A service hatch in a robot's tail needs a frame behind it, inside the body. It holds the hatch's screws and seal, and backs up two sensors. 200 a year, outdoors.

Datum: x from the centreline, y forward, z above the road. The body's outer face runs on the centreline through (y, z) −461, 115; −449, 285; −368, 315; −357, 352; −289, 420. Per 100 of x it swings forward by 7 up to a shelf at z 315, by 22 to z 352 and by 18 above. Edges are rounded by about 15. The frame's front follows it 6.2 inside.

The opening spans x ±167, z 258 to 379. M3 hatch screws: x ±38 and ±160 at z 373.5; x ±160 at y −344; x ±38 and ±159 at z 264.5. The M24 sensors stand at x ±155, z 238.5; their barrels reach 16 inside the face and need a 4 mm nut. A deck's soft seal presses on the frame's back from z 263 to 273.

The frame has to follow five faces of the tail at an even depth, which suits a vacuum-formed ABS sheet. It is then trimmed square, and the opening is routed out from above.

At 4 mm the formed wall takes an M3 insert of its own length at each of the ten screws, in 4 mm holes. Forming stretches the sheet by an eighth or more, from a chord of 214 to a profile of 242, so it starts at 5 mm. The wall also leaves the sensors enough barrel: 6.2 + 4 + a 4 mm nut is 14.2 of 16, and 15.2 where the sheet has hardly thinned.

It spans x ±175 and z 218 to 387. That laps the body's opening by 8 at the sides and top for bonding, and by 40 below, where two 24.5 holes take the sensors.

The routed opening is 300 wide, so a 17 mm ledge stands inside the body's opening on each side for the seal and screws. The cut's rear edge runs 3 ahead of the upright tail face's back and leaves that face whole, so the deck's seal has a wall to press on from side to side.

CAD program (build123d, mm):

```python
"""Hatch frame."""

import math
from functools import cache
from build123d import *

LOW = (Align.CENTER, Align.CENTER, Align.MIN)
HIGH = (Align.CENTER, Align.CENTER, Align.MAX)
UP = (0, 0, 1)


def seat(at, way, x_dir=None):
    """A place on a face: `way` points out of the material."""
    return Plane(at, x_dir=x_dir, z_dir=way).location


def raised(places, height):
    return [p * Pos(0, 0, height) for p in places]


def holes(places, d, depth):
    with Locations(*places):
        Cylinder(d / 2, depth, align=HIGH, mode=Mode.SUBTRACT)


def brick(x0, x1, y0, y1, z0, z1, mode=Mode.ADD):
    with Locations(((x0 + x1) / 2, (y0 + y1) / 2, (z0 + z1) / 2)):
        Box(abs(x1 - x0), abs(y1 - y0), abs(z1 - z0), mode=mode)


def outline(plane, points, radius=0):
    with BuildSketch(plane) as shape:
        with BuildLine():
            FilletPolyline(*points, radius=radius, close=True) if radius else Polyline(*points, close=True)
        make_face()
    return shape.sketch


def cut(sketch, depth, both=False):
    """Cuts a sketch into the piece, against its normal."""
    extrude(sketch, amount=-depth, both=both, mode=Mode.SUBTRACT)


RIM_Z = 115
DECK_Z = 420
SHELL_R = 14
TAIL_FACE = ((0, -461, RIM_Z), (200, -447, RIM_Z), (0, -449, 285))
TAIL_TOP = ((0, -449, 285), (200, -435, 285), (0, -368, 315))
TAIL_SHELF = ((0, -368, 315), (200, -354, 315), (0, -200, 335))  # runs on under the rear slope
TAIL_BLOCK = [
    TAIL_FACE,
    TAIL_TOP,
    ((212, -447, RIM_Z), (260, -396, RIM_Z), (204, -437, 285)),  # corner
    ((261, -396, RIM_Z), (261, -200, RIM_Z), (252, -396, 285)),  # side
    TAIL_SHELF,
    ((0, -200, RIM_Z), (200, -200, RIM_Z), (0, -210, 335)),
]
REAR_SLOPE = ((0, -289, DECK_Z), (170, -258, DECK_Z), (0, -357, 352))
FLANK = ((170, -258, DECK_Z), (202, 15, DECK_Z), (265, 60, 362))
SIDE_WALL = ((263, -320, RIM_Z), (288, 70, RIM_Z), (277, 70, 345))
FRONT_SIDE = ((288, 70, RIM_Z), (271, 232, RIM_Z), (277, 70, 345))
NOSE_FACE = ((0, 335, RIM_Z), (170, 335, RIM_Z), (0, 295, 355))
MAIN_BLOCK = [
    ((0, 0, DECK_Z), (100, 0, DECK_Z), (0, 100, DECK_Z)),  # deck
    REAR_SLOPE,
    ((0, -357, 352), (250, -305, 345), (0, -368, 315)),  # steep band under the rear slope
    FLANK,
    SIDE_WALL,
    ((202, 15, DECK_Z), (146, 145, DECK_Z), (252, 205, 358)),  # wing over the drive wheel
    ((146, 145, DECK_Z), (0, 160, DECK_Z), (160, 278, 362)),  # nose slope
    FRONT_SIDE,
    ((268, 290, RIM_Z), (240, 331, RIM_Z), (259, 224, 355)),  # front corner
    ((226, 335, RIM_Z), (180, 295, 355), (222, 274, 355)),
    NOSE_FACE,
]
TAIL_RIB = [((0, -465, RIM_Z), (80, -459, RIM_Z), (0, -451, 255)), ((92, -456, RIM_Z), (110, -440, RIM_Z), (78, -445, 255)),
            ((0, -400, RIM_Z), (50, -400, RIM_Z), (0, -405, 275)), ((0, -449, 270), (50, -446, 270), (0, -400, 275))]
CASTOR_FLARE = [((125, -459, RIM_Z), (200, -453, RIM_Z), (135, -444, 222)), ((106, -454, RIM_Z), (122, -460, RIM_Z), (108, -445, 222)),
                ((192, -455, RIM_Z), (212, -445, RIM_Z), (160, -443, 215)), ((100, -425, RIM_Z), (200, -425, RIM_Z), (150, -428, 222)),
                ((100, -440, RIM_Z), (100, -400, RIM_Z), (102, -440, 222)), ((216, -440, RIM_Z), (216, -400, RIM_Z), (190, -440, 222))]
SCANNER_PAD = [((0, 0, DECK_Z), (100, 0, DECK_Z), (0, 100, DECK_Z)), ((0, 272, DECK_Z), (50, 270, DECK_Z), (0, 279, 360)),
               ((64, 200, DECK_Z), (60, 250, DECK_Z), (82, 200, 360)), ((0, 110, DECK_Z), (50, 110, DECK_Z), (0, 105, 360))]
AERIAL_X, AERIAL_Y, AERIAL_Z = 210, -370, 299  # level seats of the two antennas, scooped out of the tail's corners
SCOOP_FLAT, SCOOP_R, SCOOP_SLOPE, SCOOP_H, SCOOP_EDGE = 14, 17, 50, 28, 6


def facet(corners, inside=(0, -100, 200)):
    """The plane of a facet, its normal pointing out of the body."""
    a, b, c = map(Vector, corners)
    normal = (b - a).cross(c - a).normalized()
    return Plane(a, z_dir=normal if normal.dot(a - Vector(inside)) > 0 else -normal)


def mirrored(plane):
    o, n = plane.origin, plane.z_dir
    return Plane((-o.X, o.Y, o.Z), z_dir=(-n.X, n.Y, n.Z))


def faceted(facets, inside, radius, depth, bottom, both=True):
    """A block cut to its facets, with rounded edges, `depth` under the painted surface."""
    planes = [facet(f, inside) for f in facets]
    planes += [mirrored(p) for p in planes if both and abs(p.z_dir.X) > 1e-6]
    with BuildPart() as block:
        with Locations((0, 0, bottom)):
            Box(1200, 1200, 700, align=LOW)
        for plane in planes:
            split(bisect_by=plane.offset(-radius), keep=Keep.BOTTOM)
        offset(amount=radius - depth, kind=Kind.ARC)
    return block.part


def scoop(depth):
    """The dish round the right antenna: a flat seat that curves up into the tail's top."""
    slope = math.radians(SCOOP_SLOPE)
    corner = SCOOP_FLAT + (SCOOP_R + depth) * math.tan(slope / 2)
    lip = (corner + SCOOP_H / math.tan(slope), SCOOP_H - depth)
    with BuildPart() as dish:
        with BuildSketch(Plane.XZ):
            with BuildLine():
                FilletPolyline((0, -depth), (corner, -depth), lip, radius=SCOOP_R + depth)
                Polyline(lip, (0, lip[1]), (0, -depth))
            make_face()
        revolve(axis=Axis.Z)
    return Pos(AERIAL_X, AERIAL_Y, AERIAL_Z) * dish.part


def tail(depth, plain):
    with BuildPart() as block:
        add(faceted(TAIL_BLOCK, (0, -330, 200), SHELL_R + 2, depth, RIM_Z - 25))
        if not plain:
            add([scoop(depth), scoop(depth).mirror(Plane.YZ)], mode=Mode.SUBTRACT)
            fillet(block.edges(Select.NEW).filter_by(GeomType.CIRCLE, reverse=True).filter_by(GeomType.LINE, reverse=True), SCOOP_EDGE - depth)
    return block.part


@cache
def hull(depth, plain=False):
    """The body as one solid, `depth` under the painted surface; it runs on below the rim. Plain, it has no ribs, scoops or pad."""
    with BuildPart() as body:
        add(faceted(MAIN_BLOCK, (0, -100, 200), SHELL_R, depth, RIM_Z - 30))
        add(tail(depth, plain))
        if not plain:
            add(faceted(TAIL_RIB, (0, -430, 150), 6, depth, RIM_Z - 20))
            flare = faceted(CASTOR_FLARE, (150, -440, 130), 6, depth, RIM_Z - 15, both=False)
            add([flare, flare.mirror(Plane.YZ)])
            add(faceted(SCANNER_PAD, (0, 200, 380), 8, depth, 345))
    return body.part


def on_facet(corners_, x=None, y=None, z=None, inside=(0, -100, 200)):
    """The place on a facet that has two given coordinates; a negative x lies on the left half. Its x axis is level."""
    plane = facet(corners_, inside)
    plane = mirrored(plane) if x is not None and x < 0 else plane
    n, known = plane.z_dir, [x, y, z]
    k = known.index(None)
    known[k] = (n.dot(plane.origin) - sum(a * b for a, b in zip(known, n) if a is not None)) / tuple(n)[k]
    return seat(known, n, Vector(UP).cross(n))


def both_sides(place):
    plane = mirrored(Plane(place))
    return [seat(plane.origin, plane.z_dir, Vector(UP).cross(plane.z_dir)), place]


HATCH_X = 167
HATCH_Z = 258
HATCH_TOP = 379
HATCH_SCREWS = [p for x in (160, 38) for p in both_sides(on_facet(REAR_SLOPE, x=x, z=373.5))]
HATCH_SCREWS += both_sides(on_facet(TAIL_SHELF, x=160, y=-344)) + [p for x in (159, 38) for p in both_sides(on_facet(TAIL_FACE, x=x, z=264.5))]
HATCH_T, FRAME_T, FRAME_LAP, FRAME_Z = 3, 4, 8, 218  # hatch and the frame behind it
HATCH_GAP = 3.2
FRAME_FACE = HATCH_T + HATCH_GAP  # under the paint
FRAME_OPENING = [(0, -436), (150, -426), (150, -312), (0, -339)]  # its right half, from above
SONARS = both_sides(on_facet(TAIL_FACE, x=155, z=238.5)) + both_sides(on_facet(NOSE_FACE, x=176, z=160))
SONAR_HOLE = 24.5


def frame_opening():
    return outline(Plane.XY.offset(DECK_Z), FRAME_OPENING + [(-x, y) for x, y in FRAME_OPENING[2:0:-1]], 12)


def hatch_layer(outer, inner, half_width, low, high):
    """The tail between two depths under the paint, cut square to width and height."""
    with BuildPart() as layer:
        brick(-half_width, half_width, -470, -270, low, high)
        add(hull(outer, plain=True), mode=Mode.INTERSECT)
        add(hull(inner, plain=True), mode=Mode.SUBTRACT)
    return layer.part


def frame_holes():
    return [(raised(HATCH_SCREWS, -FRAME_FACE), 4), (raised(SONARS[:2], -FRAME_FACE), SONAR_HOLE)]


with BuildPart() as frame:
    add(hatch_layer(FRAME_FACE, FRAME_FACE + FRAME_T, HATCH_X + FRAME_LAP, FRAME_Z, HATCH_TOP + FRAME_LAP))
    cut(frame_opening(), DECK_Z - HATCH_Z)
    for places, d in frame_holes():
        holes(raised(places, 1), d, FRAME_T + 2)

result = frame.part
```
